Job: lift the chain outboard onto a 52-tooth ring from one up to 14 teeth smaller, and carry the sprung link of a front derailleur's cage.

Datum: that link's lower pivot axis, fore and aft, at the middle of its boss.

- Boss: 16.8 mm long, 9 mm across. Pin 4.97 mm, stepping to M4 at the front.
- Spring round the boss: 14 mm across, from 8.7 mm behind to 4.1 mm ahead. Its leg presses 90 N outboard, 9.5 mm below; the leg's side lies 7 mm outboard.
- Outer plate: chain face 21 mm outboard; leave 12 mm clear. Its bridge, 11 mm wide and centred 4.75 mm ahead, has its underside 12 mm up. The plates join there permanently, 11.1 to 19.7 mm outboard.
- Tail: M4 cross screw, 74.3 mm behind, 33.5 mm below.
- Chain: 60 N inboard, 20 mm behind, 8.5 mm below.
- Grit and salt. 50,000 a year.

I press this plate from 1.52 mm S355 strip; it is case-hardened and chromed after joining, because the chain scrapes it at every shift.

Its inboard face lies 7 mm from the pivot, where the spring's leg bears. That leaves 12.5 mm for the chain. The plate is 22 mm deep at the front, to catch a chain lying on the smaller ring, and its rim flares inboard so that its cut edge keeps off the chain.

The two ears are cut from the plate itself and folded inboard, 17.5 mm apart. The boss keeps 0.35 mm a side, since pressed ears scatter. Their holes are 5.1 and 4.1 mm for the stepped pin. The windows they leave save mass, and the rear one keeps the plate off the coil. The leg lands on solid metal below that window. Both windows open on the chain's face, where a passing chain can catch on a square edge: theirs are rounded by 0.7 mm on that side, by tumbling and polishing, before the plates are joined. The rounding runs on round each ear's front face, which keeps 7 mm across for the boss or the nut.

At the top a neck folds outboard into a flat tongue under the bridge. It gives a wide lap for copper brazing and doubles the bridge's thickness.

CAD program (CadQuery, mm):

```python
"""Inner plate. With the tongue and the inner link's ears.

x is forward, y inboard and z up. The brief's datum, on the inner link's lower pivot, lies at (-4.75, 22.5, -13.5).
"""

from math import acos, atan2, cos, hypot, pi, radians, sin
import cadquery as cq

SHEET = 1.52  # stock strip
CAGE_W = 15.5  # over both plates
INNER_REACH = 7  # from the inner plate to its pivot
RIVET_AT = (8.6, 5.5)  # (y, z) of a rivet in ears that stand on the outer plate's bridge
BOLT_AT = (CAGE_W + INNER_REACH, -13.5)  # the inner link's pivot bolt
TAIL_AT, TAIL_R, TAIL_HOLE = (-79, -47), 5.6, 4.5
INNER_EDGE = [(-81, -42.5), (-68, -32.5), (-49, -19.7), (-30, -9.4), (-14, -4.7), (-7, -4.5), (0, -4.5), (14, -4.3), (23.5, -7.3), (26.8, -15),
              (24, -22.7), (16, -26.6), (0, -26.1), (-24, -28.3), (-44.5, -34.3), (-65, -43.5), (-76, -51)]
INNER_FLAT = [(-86, -39), (-70, -33.5), (-48, -21.7), (-29, -12.3), (-15, -5.3), (0, -1), (14, -4.5), (22, -8.5), (24.8, -15), (22.4, -21.4),
              (15.5, -24.4), (0, -23.8), (-24.5, -26), (-45.5, -32.1), (-65, -42.3), (-74, -52), (-82, -57), (-90, -49)]
FLARE = [(0, 0, 0), (0.6, 0.3, 38), (1.3, 0.95, 43), (2.2, 1.6, 30), (3.3, 2.2, 30), (5, 3.7, 45)]  # run, rise and slope
FOLD_R, RELIEF, NECK_R = 1.25, 1.6, 1.5  # S355 folds over 0.8 of its thickness
FOLD = FOLD_R + SHEET
EAR_GAP = 8
NECK = EAR_GAP + 2 * SHEET
NECK_DROP = 0.5  # the neck's fillets end this far below its fold
INNER_EAR_R = 4.2
EAR_ROOT = 5.6  # width of the bridge's own ears at their root; the bridge ends level with it
LAP = (FOLD, RIVET_AT[0] + EAR_ROOT / 2)  # y of the lap: the inner plate's tongue backs the bridge past the reliefs of the bridge's ears, up to the bridge's fold
PILOT_AT, PILOT_D = (0, RIVET_AT[0]), 2  # the brazing jig pins both plates here and at the tail
REAR_EAR_X = -13.5  # the rear inner ear's front face
EAR_FOLDS = (REAR_EAR_X - FOLD, EAR_GAP / 2 - FOLD_R)
EAR_WINDOWS = ((-6.9, -14, 6.4), (15.3, -14.6, 7.6))  # the inner ears are cut out of these; narrower at the root, where they end in the reliefs
WINDOW_ROUND = 0.7  # the windows' edges on the chain's side, as tumbled and polished
EAR_HOLES = (5.1, 4.1)  # rear and front, with room for hardening and chrome


def hull(*circles):
    """The convex outline round circles (u, v, radius), listed anticlockwise."""
    ways = [atan2(q - v, p - u) - acos((r - s) / hypot(p - u, q - v))
            for (u, v, r), (p, q, s) in zip(circles, circles[1:] + circles[:1])]
    u, v, r = circles[-1]
    outline = cq.Workplane("XY").moveTo(u + r * cos(ways[-1]), v + r * sin(ways[-1]))
    for (u, v, r), before, after in zip(circles, ways[-1:] + ways[:-1], ways):
        middle = before + (after - before) % (2 * pi) / 2
        start, via, end = [(u + r * cos(way), v + r * sin(way)) for way in (before, middle, after)]
        outline = outline.lineTo(*start).threePointArc(via, end)
    return outline.close().val()


def neck_sides(top):
    """The middles (x, z) of the slots cut away either side of a neck whose fold starts at top."""
    return [(side * (NECK / 2 + NECK_R), top - NECK_DROP + FOLD + NECK_R) for side in (-1, 1)]


def plate_outline(edge, top):
    """A cage plate (x, z), with a neck that rises to its fold at top."""
    return (
        cq.Sketch()
        .push([(0, top - NECK_R)])
        .rect(NECK + 2 * NECK_R, 2 * NECK_R)
        .reset()
        .face(cq.Workplane("XY").spline(edge[::-1]).lineTo(*TAIL_AT).close().val())
        .clean()
        .push(neck_sides(top))
        .slot(2 * FOLD, 2 * NECK_R, 90, mode="s")
        .reset()
        .push([TAIL_AT])
        .circle(TAIL_R)
        .circle(TAIL_HOLE / 2, mode="s")
        .reset()
        .clean()
    )


def inner_outline():
    z, half = BOLT_AT[1], INNER_EAR_R + RELIEF / 2
    plate = plate_outline(INNER_EDGE, -FOLD - SHEET)
    for x, window in zip(EAR_FOLDS, EAR_WINDOWS):
        plate = (
            plate.face(hull((x, z + half, RELIEF / 2), (x, z - half, RELIEF / 2), window), mode="s")
            .push([(x - RELIEF / 2, z)])
            .rect(RELIEF, 2 * half)
            .reset()
            .clean()
            .push([(x, z - half), (x, z + half)])
            .circle(RELIEF / 2, mode="s")
            .reset()
            .clean()
        )
    return plate


def ear(r, reach, hole):
    """An ear folded up from a sheet that lies under z = 0 and ends at x = 0."""
    bend = (
        cq.Workplane("XY", origin=(0, 0, FOLD_R))
        .moveTo(FOLD_R + SHEET / 2, 0)
        .rect(SHEET, 2 * r)
        .revolve(90, (0, 0, 0), (0, 1, 0))
    )
    return (
        cq.Workplane("YZ", origin=(FOLD_R, 0, 0))
        .moveTo(-r, FOLD_R)
        .lineTo(-r, reach)
        .threePointArc((0, reach + r), (r, reach))
        .lineTo(r, FOLD_R)
        .close()
        .moveTo(0, reach)
        .circle(hole / 2)
        .extrude(SHEET)
        .union(bend)
    )


def pan(flat, y, grown):
    """The form that flares a plate: its floor at y, its rim rising toward +y. Grown by the sheet, it is the plate's other face."""
    count = 120
    curve = cq.Edge.makeSpline([cq.Vector(x, y, z) for x, z in flat], periodic=True)
    spots = [(curve.positionAt(k / count), curve.tangentAt(k / count).cross(cq.Vector(0, 1, 0))) for k in range(count)]
    rings = [[p + out * (run + grown * sin(radians(slope))) + cq.Vector(0, rise - grown * cos(radians(slope)), 0) for p, out in spots]
             for run, rise, slope in FLARE]
    return cq.Solid.makeLoft([
        cq.Wire.assembleEdges([cq.Edge.makeSpline(ring, periodic=True, parameters=list(range(count + 1)))])
        for ring in rings
    ])


def shelf(y, z, reach):
    """The neck, folded over from the plate whose outer face is at y; its top lies at z and ends at y = reach."""
    sides = (
        cq.Workplane("XZ")
        .pushPoints(neck_sides(z - FOLD))
        .slot2D(2 * FOLD + 2 * NECK_R, 2 * NECK_R, 90)
        .extrude(2 * CAGE_W, both=True)
    )
    pilot = cq.Workplane("XY", origin=(*PILOT_AT, z)).circle(PILOT_D / 2).extrude(2 * SHEET, both=True)
    return (
        cq.Workplane("XZ", origin=(0, y - FOLD, 0))
        .moveTo(0, z - SHEET / 2)
        .rect(NECK + 2 * NECK_R, SHEET)
        .extrude(y - FOLD - reach)
        .moveTo(0, z - SHEET / 2)
        .rect(NECK + 2 * NECK_R, SHEET)
        .revolve(90, (0, z - FOLD, 0), (-1, z - FOLD, 0))
        .cut(sides)
        .cut(pilot)
    )


plate = (
    cq.Workplane("XZ", origin=(0, CAGE_W, 0))
    .placeSketch(inner_outline())
    .extrude(CAGE_W, both=True)
    .intersect(cq.Workplane(obj=pan(INNER_FLAT, CAGE_W, SHEET)))
    .cut(cq.Workplane(obj=pan(INNER_FLAT, CAGE_W, 0)))
    .union(shelf(CAGE_W, -SHEET, LAP[0]))
)
for x, hole in zip(EAR_FOLDS, EAR_HOLES):
    plate = plate.union(
        ear(INNER_EAR_R, INNER_REACH, hole)
        .rotate((0, 0, 0), (1, 0, 0), -90)
        .translate((x, CAGE_W, BOLT_AT[1]))
    )

# Picked at each window's round end, the fillet runs on round the whole window and its ear.
for x, z, _ in EAR_WINDOWS:
    plate = plate.edges(cq.NearestToPointSelector((x, CAGE_W - SHEET, z))).fillet(WINDOW_ROUND)

result = plate
```
